A membrane keypad is glued to the sloping panel of a developer's console. Design the frame that covers its edge and protects it from being peeled off by wet gloves.

Measure from the keypad's middle, x right and y up the slope, in mm. The keypad is 155 × 74 and 2 thick, with corners of radius 3. Its keys fill x −69 to 52 and y −31 to 13. The display, 117 × 11, is centred at x 0, y 24.5. Keys and display must stay free.

M2.5 studs come through the panel from behind at x ±84, y ±38 and stand 2.8 proud; they are the ends of standoffs, which are screwed in one by one once the frame is in place. No fastener may show in front. A switch plate begins at x −95.5, and the panel is flat from y −55 to 85.

Fingers reach the outer keys from all sides. The frame is wiped daily and sees drops of developer, which is 2.38% TMAH in water. 150 a year are wanted.

At 150 a year the frame is milled from 6061 plate, which needs no mould, and then plated with 25 µm of electroless nickel, with the threads plugged. Anodising would not last: the developer is alkaline and dissolves it, and then the aluminium.

It measures 181 × 95 mm. That takes in the studs with 6.5 mm from their centres to the side edges, and leaves 5 mm to the switch plate.

From behind, a recess of 156 × 75 mm takes the keypad with 0.5 mm of play all round. It is 2 mm deep, so the frame rests on the panel and its lip just meets the keypad. The window is 147 × 66.5 mm. Its lip covers the keypad's edge by about 4 mm, where peeling would start, and still clears the lowest keys by 2 mm.

The frame is 5 mm thick, which leaves 3 mm over the keypad. A 2.5 mm bevel around the window lets fingers slide down to the outer keys. On the outside, sharp edges and square corners would nick a wet glove or catch the cloth, so the four corners have a radius of 3 mm and the front's outer edge a 0.5 mm chamfer.

The M2.5 threads are cut 3.5 mm deep from behind. The studs reach in 2.8 mm, and the front stays closed. The core holes run 4.2 mm deep and are milled flat at the bottom, which leaves 0.8 mm; a drill's point would leave only 0.2 mm.

CAD program (build123d, mm):

```python
"""Bezel."""

from build123d import *

STANDOFF_THREAD = 2.5
PIPE_D = 9.73
PIPE_PITCH = 0.907
THREADS = {2: (0.4, 1.6), 2.5: (0.45, 2.05), 3: (0.5, 2.5), 4: (0.7, 3.3), 5: (0.8, 4.2), 6: (1, 5), 8: (1, 7), PIPE_D: (PIPE_PITCH, 8.8), 64: (1.5, 62.5)}  # pitch, core
BEZEL_W, BEZEL_H, BEZEL_T, BEZEL_BEVEL = 181, 95, 5, 2.5
WINDOW_W, WINDOW_H = 147, 66.5
KEYPAD_W, KEYPAD_H, KEYPAD_T = 155, 74, 2
BEZEL_STUDS = [(x, y) for x in (-84, 84) for y in (-38, 38)]
CUT = Mode.SUBTRACT
FLIP = Rot(180, 0, 0)


def core_depth(d, depth):
    """A core hole runs on under the tap's tip."""
    return depth + round(1.6 * THREADS[d][0], 1)


def tapped_hole(d, depth, drilled=None):
    """A blind thread at each of the current locations."""
    CounterBoreHole(THREADS[d][1] / 2, d / 2, depth, drilled or core_depth(d, depth))


with BuildPart() as bezel:
    with BuildSketch():
        RectangleRounded(BEZEL_W, BEZEL_H, 3)
        RectangleRounded(WINDOW_W, WINDOW_H, 2, mode=CUT)
    extrude(amount=BEZEL_T)
    chamfer(bezel.faces().sort_by(Axis.Z)[-1].inner_wires()[0].edges(), BEZEL_BEVEL)
    chamfer(bezel.faces().sort_by(Axis.Z)[-1].outer_wire().edges(), 0.5)  # spares gloves and cloths
    with BuildSketch():
        RectangleRounded(KEYPAD_W + 1, KEYPAD_H + 1, 3.5)  # covers the keypad's edge
    extrude(amount=KEYPAD_T, mode=CUT)
    with Locations(*[Pos(*at) * FLIP for at in BEZEL_STUDS]):
        tapped_hole(STANDOFF_THREAD, 3.5)

result = bezel.part
```
